Loosened by hand, this screw lets a spindle turn inside a round weight so that the gauge below can be faced to the front; tightened, it locks the two together. It threads into an M5 hole, 11 mm deep, in the top of the spindle's spigot, which ends 2 mm below the weight's top face, and it must press on that face round a 9 mm bore. The weight is 58 mm across, there is free space above it, and the screw's mass, part of a weighed load, should stay near 20 g. Fingers are its only tool, often damp; yearly need 1,000.

Fingers need something to hold above a wide flat weight. I put a Ø20 mm head, 5 mm thick with a straight knurl, on a Ø10 mm neck, so its underside stands 8 mm above the weight and fingertips fit beneath it.

A Ø12 mm collar, 3 mm thick, does the pressing, since the neck would barely cover the 9 mm bore. The M5 stem is 11 mm long: 2 mm bridges the gap down to the spigot and 9 mm goes into the thread, which leaves 2 mm before it bottoms. The relief groove under the collar lies within that gap, so no thread is lost to it.

The whole screw is turned from free-cutting steel bar, with the knurl rolled in the same holding and the top edge rounded to 1.2 mm for the fingers. It comes to about 19 g. Chrome stands up to damp hands.

The model, in build123d:

```python
"""Lock screw."""

from math import pi
from build123d import *

LOW = Align.CENTER, Align.CENTER, Align.MIN
HIGH = Align.CENTER, Align.CENTER, Align.MAX
PITCH = {3: 0.5, 4: 0.7, 5: 0.8, 6: 1, 7: 0.5, 8: 1.25, 10: 0.75}  # M7 and M10 are fine threads
RELIEF_W = 1.5  # groove between a thread and its shoulder
EDGE = 0.5  # usual chamfer
KNURL_PITCH, KNURL_DEPTH = 1.2, 0.3
LOCK_M = 5
LOCK_L = 11
KNOB_D, KNOB_H, KNOB_R, KNOB_TOP, NECK_D, COLLAR_D, COLLAR_H = 20, 5, 1.2, 13, 10, 12, 3


def straight_knurl(d, z, h):
    """The grooves of a straight knurl, as a tool to subtract."""
    with BuildPart() as grooves:
        with BuildSketch(Plane.XY.offset(z)):
            with PolarLocations(d / 2, round(pi * d / KNURL_PITCH)):
                RegularPolygon(KNURL_DEPTH, 4)
        extrude(amount=h)
    return grooves.part


def relief_d(m):
    return m - 1.4 * PITCH[m]


def threaded_stem(m, length, relief=RELIEF_W):
    """A thread that points down from a shoulder at z = 0, with its relief and lead-in."""
    with BuildPart() as stem:
        with Locations((0, 0, -relief)):
            Cylinder(m / 2, length - relief, align=HIGH)
        chamfer(stem.edges().group_by(Axis.Z)[0], (m - relief_d(m)) / 2)
        Cylinder(relief_d(m) / 2, relief, align=HIGH)
    return stem.part


with BuildPart() as screw:
    with Locations((0, 0, KNOB_TOP)):
        Cylinder(KNOB_D / 2, KNOB_H, align=HIGH)
    Cylinder(COLLAR_D / 2, COLLAR_H, align=LOW)
    chamfer(screw.edges().filter_by(GeomType.CIRCLE).sort_by(Axis.Z)[:-1], EDGE)
    fillet(screw.edges().group_by(Axis.Z)[-1], KNOB_R)
    Cylinder(NECK_D / 2, KNOB_TOP, align=LOW)
    add(threaded_stem(LOCK_M, LOCK_L))
    add(straight_knurl(KNOB_D, KNOB_TOP - KNOB_H, KNOB_H), mode=Mode.SUBTRACT)

result = screw.part
```
